- Seals the top shell of a splice box against a mirror-image gasket in the bottom shell, and round the upper half of six plugs or taped cables.
- Datum: centre of the joint face, y lengthwise.
- Rim groove: 5 wide, 3 deep, centred on a 137 × 348 mm rectangle with R8 corners.
- Ports at the −y end, the far end turned 180°: x −34.5, 22.5 and 44.5; plugs 23, 18 and 16 across, tapering about 0.5° a side outward from |y| 167.
- Seats 3 mm outside the plug's nominal radius: ridges at |y| 188 and 182, a land from 177 to 170.
- The two close ports join in a recess at x 34, 4 wide and 5.5 deep.
- Shells may part by up to 1 mm at the ports.
- Must stay in its shell when that is lifted, and be reusable; −40 to +65 °C.
- 30,000 a year.

Cables are laid in uncut, so each port gets an open half collar. The joint between port seal and rim seal is the likeliest leak, so all six collars and the rim are one piece. It is silicone, which stays elastic at −40 °C, compression moulded between two plates.

The rim is 3 wide and 4 high. Closed, it loses 1 mm, or 25%, and the 5 mm groove leaves it room to bulge. Nibs 5.4 across, along the sides and at the ends, centre it and hold it in the groove.

The collars are 23 long and 3.7 thick when free. On the land they are squeezed about 17%, and 14% on the outermost ridge, where the plug has tapered. Because the shells part at the ports, the rim continues over each collar as a rib 3 wide and 0.4 high, squeezed 25%. The bridge between the close ports is 6.5 high in its 5.5 recess.

CAD program (CadQuery, mm):

```python
"""Upper gasket. Rim seal and the halves of six port collars, at their free size."""

import cadquery as cq

LENGTH, WIDTH, HEIGHT = 400, 200, 110
FIN_PITCH = 27.5
PORTS = [(-34.5, 24.5, 23, 38, 0), (22.5, 19.5, 18, 33, 0), (44.5, 18.5, 16, 32, 3)]
COLLAR_Y = 194
COLLAR_L = 23
COLLAR_WALL = 3
SQUEEZE = 0.35
COLLAR_RIB = 0.4  # the rim seal runs on over each collar as a rib, squeezed 25%, which stays tight as the shells give
WAIST_X = 34
WAIST_W = 4
WAIST_FREE = 13
SEAL_X, SEAL_Y, SEAL_R, SEAL_W, SEAL_H = 68.5, 174, 8, 3, 4  # each shell has its own gasket; the two meet on the joint face
GROOVE_W = 5
NIB_L, NIB_GRIP, NIBS = 1.5, 0.2, 13  # nibs along each side and at the ends centre a gasket in its groove and keep it there


def rounded_block(grow):
    return (
        cq.Workplane("XY")
        .box(2 * (SEAL_X + grow), 2 * (SEAL_Y + grow), 2 * SEAL_H)
        .edges("|Z")
        .fillet(SEAL_R + grow)
    )


def seal_path(width):
    return rounded_block(width / 2).cut(rounded_block(-width / 2))


def port_cylinders(grow, y, length):
    """Cylinders on the port axes, from y outwards, at both ends of the case."""
    cylinders = cq.Workplane("XZ", origin=(0, y, 0))
    for x, _, plug, _, _ in PORTS:
        cylinders = cylinders.moveTo(x, 0).circle(plug / 2 + grow).extrude(length)
    return cylinders.union(cylinders.rotate((0, 0, 0), (0, 0, 1), 180))


side_nibs = (
    cq.Workplane("XY")
    .rarray(2 * SEAL_X, FIN_PITCH, 2, NIBS)
    .box(GROOVE_W + 2 * NIB_GRIP, NIB_L, 2 * SEAL_H)
)
end_nibs = (
    cq.Workplane("XY")
    .rarray(FIN_PITCH / 2, 2 * SEAL_Y, 2, 2)
    .box(NIB_L, GROOVE_W + 2 * NIB_GRIP, 2 * SEAL_H)
)
waists = (
    cq.Workplane("XY")
    .pushPoints([(WAIST_X, COLLAR_L / 2 - COLLAR_Y), (-WAIST_X, COLLAR_Y - COLLAR_L / 2)])
    .box(WAIST_W, COLLAR_L, WAIST_FREE)
)
ribs = port_cylinders(COLLAR_WALL + SQUEEZE + COLLAR_RIB, SEAL_W / 2 - SEAL_Y, SEAL_W)
collars = port_cylinders(COLLAR_WALL + SQUEEZE, COLLAR_L - COLLAR_Y, COLLAR_L)
bores = port_cylinders(-SQUEEZE, COLLAR_L - COLLAR_Y, COLLAR_L)

gasket = (
    seal_path(SEAL_W)
    .union(side_nibs)
    .union(end_nibs)
    .union(waists)
    .union(ribs)
    .union(collars)
    .cut(bores)
    .intersect(cq.Workplane("XY").box(WIDTH, LENGTH, HEIGHT, centered=(True, True, False)))
)

result = gasket
```
